This vessel holds the crop chemical on a spray drone. Datum: its vertical axis, at the height of the four seats that carry it; x across, y toward the rear, in mm.

1. Hold 72 litres, plus about 5 % of air.
2. Rest on level seats centred near (±184, ±236). Four 18 mm bosses with M6 threads, welded to its underside at (±179, ±212), stand in holes in the seats and are screwed down. In a hard landing the liquid presses on the seats with 2.1 kN.
3. Drop in from above between rails whose inner faces are at x = ±194. Two leg sockets reach in to x = ±156 at y = −167, from z = −103 to −41. Two more reach in as far at y = 263. The full vessel must not touch any of them.
4. Stay within y = ±287.
5. Sump ring: an 80 mm opening on the axis at z = −280, where everything must drain.
6. Filler ring: a 172 mm opening at z = 191, with eight M4 screws on a 208 mm circle.
7. Level sensor: an M8 stem at (−146, 0, 163), looking plumb down.
8. Outdoor use with farm chemicals. 500 a year.

A closed 76 litre shape with small openings, at 500 a year, suits rotational moulding in HDPE, which resists the chemicals. The mould is far simpler than a blow mould of this size.

The wall is 3.5 mm. The lower body is 310 mm wide, to pass the leg sockets. Above the seats it steps out to 424 × 560 mm; this shoulder carries the load and puts volume where there is room. A hollow 11 mm deep beside each front leg socket leaves about 10 mm for the full tank to bulge.

The floor falls from all sides to a level ring around the sump. The roof's sides slope up toward a 240 mm collar for the filler ring, so a small level plinth is moulded into the slope for the sensor. Outer edges are rounded to 8 mm, the plinth's to 5 mm, and the body's corners to 45 mm or more, so that powder flows and the wall stays even. The hollows' rims stay unrounded. On the lower body they turn by just 30°, but each hollow's domed top also bites up to 21 mm into the shoulder above. There it leaves a sharp edge in the vessel's side, which turns by about 80° and which the powder may not fill, and it reaches the edge of the front boss. The hollows must be cut from the lower body alone: the leg sockets end 41 mm below the shoulder, so it can stay whole. The openings are cut after moulding.

The part in build123d (millimetres):

```python
"""Tank. x and y are the brief's, but heights are 532 mm more: the seats lie at z = 532."""

import functools
import math
from build123d import *

CLEAR = {3: 3.4, 4: 4.5, 5: 5.5, 6: 6.6, 8: 9.0}  # ISO 273
HOOP_Y = -25
LEG_TOP_Y = 215
TANK_Y, TANK_WALL = -73, 3.5
TANK_LOW = [(252, 78, 78, 70), (266, 132, 210, 55), (294, 152, 258, 45), (532, 155, 261, 45)]
TANK_HIGH = [(532, 212, 280, 50), (659, 212, 280, 50), (697, 130, 255, 50)]  # it holds 76 litres: 72, and 5 % of air
HOLLOW_R, HOLLOW_DEPTH, HOLLOW_Z = 80, 11, (440, 474)  # beside each front leg socket, so that the full tank bulges clear of it
COLLAR_D, COLLAR_TOP, FILL_BORE, SUMP_BORE, TANK_EDGE = 240, 723, 172, 80, 8
FILL_SCREWS = (8, 104, 22.5)
SENSOR_AT = (-146, 0, 695)
PLINTH_W = 32
PLINTH_EDGE = 5
UP = (Align.CENTER, Align.CENTER, Align.MIN)
DOWN = (Align.CENTER, Align.CENTER, Align.MAX)
X, Y, Z = Vector(1, 0, 0), Vector(0, 1, 0), Vector(0, 0, 1)
sin, cos, tan = (lambda a, f=f: f(math.radians(a)) for f in (math.sin, math.cos, math.tan))


def outline(corners, plane=Plane.XY, inset=0):
    """A sketch from corners (x, y) or (x, y, radius), drawn in by inset all round."""
    if sum(a[0] * b[1] - b[0] * a[1] for a, b in zip(corners, corners[1:] + corners[:1])) < 0:
        corners = corners[::-1]
    points, arcs = [Vector(c[0], c[1]) for c in corners], []
    for k, (p, corner) in enumerate(zip(points, corners)):
        come, go = (p - points[k - 1]).normalized(), (points[(k + 1) % len(points)] - p).normalized()
        turn = math.atan2(come.cross(go).Z, come.dot(go))
        inward, side = Z.cross((come + go).normalized()), math.copysign(1, turn)
        p += inward * (inset / math.cos(turn / 2))
        r = max(corner[2] - side * inset, 0) if len(corner) > 2 else 0
        reach = r * abs(math.tan(turn / 2))
        arcs.append((p - come * reach, p + inward * (side * r * (1 / math.cos(turn / 2) - 1)), p + go * reach))
    edges = []
    for arc, after in zip(arcs, arcs[1:] + arcs[:1]):
        if (arc[2] - arc[0]).length > 1e-6:
            edges.append(Edge.make_three_point_arc(*arc))
        if (after[0] - arc[2]).length > 1e-6:
            edges.append(Edge.make_line(arc[2], after[0]))
    return plane * Face(Wire(edges))


def rect(x0, x1, y0, y1, r=0):
    return [(x, y, r) if r else (x, y) for x, y in ((x0, y0), (x1, y0), (x1, y1), (x0, y1))]


def lifted(points, z):
    return [(x, y, z) for x, y in points]


def ring(count, r, start=0):
    return [(r * cos(start + 360 * k / count), r * sin(start + 360 * k / count)) for k in range(count)]


def seat(point, way):
    """The place of a screw or hole that starts at point and goes in along way."""
    way = Vector(way).normalized()
    return Plane(Vector(point), x_dir=(Y if abs(way.X) > 0.7 else X).cross(way).cross(way) * -1, z_dir=-way).location


def drill(points, way, d, depth):
    with Locations(*(seat(p, way) for p in points)):
        Cylinder(d / 2, depth, align=DOWN, mode=Mode.SUBTRACT)


def tank_loft(rows, moves, wall):
    """moves: how far each row rises and narrows, in walls, on the inside."""
    return Solid.make_loft([outline(rect(-w, w, -l, l, r), Plane.XY.offset(z + up * wall), narrow * wall).outer_wire() for (z, w, l, r), (up, narrow) in zip(rows, moves)], ruled=True)


def tank_hollow(side, wall):
    r, (low, high) = HOLLOW_R + wall, HOLLOW_Z
    at = Pos(side * (TANK_LOW[-1][1] - HOLLOW_DEPTH + HOLLOW_R), HOOP_Y - LEG_TOP_Y - TANK_Y, 0) * Rot(0, 0, 90 - 90 * side)
    return at * Solid.revolve(outline([(0, low - r), (r, low - r, r), (r, high + r, r), (0, high + r)], Plane.XZ), 360, Axis.Z)


def tank_plinth(wall):
    """A level spur in the roof's slope."""
    x, y, z = SENSOR_AT
    with BuildPart() as plinth:
        extrude(outline(rect(x - PLINTH_W / 2, 0, y - PLINTH_W / 2, y + PLINTH_W / 2, PLINTH_W / 2 - 1), Plane.XY.offset(TANK_HIGH[1][0]), wall), z - wall - TANK_HIGH[1][0])
        fillet(plinth.edges().group_by(Axis.Z)[-1], PLINTH_EDGE - wall)
    return plinth.part


@functools.cache
def tank_body(wall=0):
    """The tank as it leaves the mould, still shut; or the room inside."""
    shoulder, roof, collar = TANK_HIGH[0][0] + wall, TANK_HIGH[-1][0] - wall, COLLAR_TOP - wall
    with BuildPart() as body:
        add([tank_loft(TANK_LOW, [(1, 0.1), (0.92, 0.5), (0.48, 1), (1, 1)], wall), tank_loft(TANK_HIGH, [(1, 1), (-0.5, 1), (-1, 0.38)], wall)])
        with Locations((0, 0, roof)):
            Cylinder(COLLAR_D / 2 - wall, collar - roof, align=UP)
        level = [e for e in body.edges() if e.bounding_box().size.Z < 0.01]
        hollow = [e for e in level if abs(e.center().Z - shoulder) < 0.1 and abs(e.center().X) < TANK_LOW[-1][1] + 1 and abs(e.center().Y) < TANK_LOW[-1][2] + 1 or abs(e.center().Z - roof) < 0.1 and e.is_closed]
        fillet([e for e in level if e not in hollow], TANK_EDGE - wall)
        fillet([e for e in body.edges() if any((e.center() - h.center()).length < 0.01 for h in hollow)], TANK_EDGE + wall)
        add(tank_plinth(wall))
        add([tank_hollow(side, wall) for side in (1, -1)], mode=Mode.SUBTRACT)
    return body.part


@functools.cache
def make_tank():
    with BuildPart() as tank:
        add(tank_body())
        add(tank_body(TANK_WALL), mode=Mode.SUBTRACT)
        drill([(0, 0, TANK_LOW[0][0])], Z, SUMP_BORE, TANK_WALL)
        drill([(0, 0, COLLAR_TOP)], -Z, FILL_BORE, TANK_WALL)
        drill(lifted(ring(*FILL_SCREWS), COLLAR_TOP), -Z, CLEAR[4], TANK_WALL)
        drill([SENSOR_AT], -Z, CLEAR[8], TANK_WALL)
    return tank.part


result = make_tank()
```
